The underside of a foam tailplane has open grooves, and air must not blow through them. Design a closure for one half that also serves the other half; 80 a year.

Measure x from the aircraft's middle and y aft from the tailplane's leading edge. Each half ends at x = 221 mm. The spar's groove is 6 mm wide, centred at y = 19. On one half a wiring groove also runs from y = 37.5 to 44. The underside is flat from y = 16 to 49; ahead of that it curves up gently, and behind it slopes to the hinge at 65. Near the middle a servo has its own cover, which reaches x = 25.5.

At 60 km/h the air presses with about 170 Pa. This sits more than half a metre behind the balance point, so each gram must be paid for in the nose. It may be cut open for repairs and replaced.

The widest gap is 6.5 mm and the pressure is tiny, so a skin is enough. I take polyester film, 0.125 mm thick: one piece weighs about 1.2 g, and its edge hardly disturbs the air. It is laser-cut and glued on.

It is a plain rectangle, 196 x 35 mm, with corners of 3.2 mm radius so that they don't lift. It runs from x = 25, with its edge 0.5 mm under the servo's cover, to the end of the half; inboard of that, the spar fills most of its groove. A film that started at x = 30, clear of the servo's cover, would leave 4.5 mm of the wiring groove open, and air could blow in there. The servo's plug lies in the groove there, so the film is glued on after the servo is in and before the servo's cover. At the rear it stops at y = 49, where the flat ends, which leaves 5 mm of glue behind the wiring groove. At the front it reaches y = 14, 2 mm onto the curve, because the spar's groove begins right at the edge of the flat and the film needs foam to stick to ahead of it. Film that thin follows the bend.

One half has no wiring groove, but covering the same area there lets one piece, turned over, fit both.

CAD program (FreeCAD, mm):

```python
"""Stabiliser cover. Here y is measured from 7 mm ahead of the tailplane's leading edge."""

import FreeCAD as App
import Part
from FreeCAD import Vector

BOOM_X = 235
COVER_FILM = 0.125
TAIL_FLAT_END = 56
TAIL_NOSE = 16
FIN_T = 11
STAB_LE = 7
STAB_RIB_T = 8.5
STAB_HALF = BOOM_X - FIN_T / 2 - STAB_RIB_T


def plate(xs, ys, thickness, radius):
    box = Part.makeBox(xs[1] - xs[0], ys[1] - ys[0], thickness, Vector(xs[0], ys[0], 0))
    corners = [e for e in box.Edges if abs(e.Length - thickness) < 1e-6]
    return box.makeFillet(radius, corners)


result = plate((25, STAB_HALF), (STAB_LE + TAIL_NOSE - 2, TAIL_FLAT_END), COVER_FILM, 3.2)  # the inner edge lies under the servo's cover
Part.show(result)
```
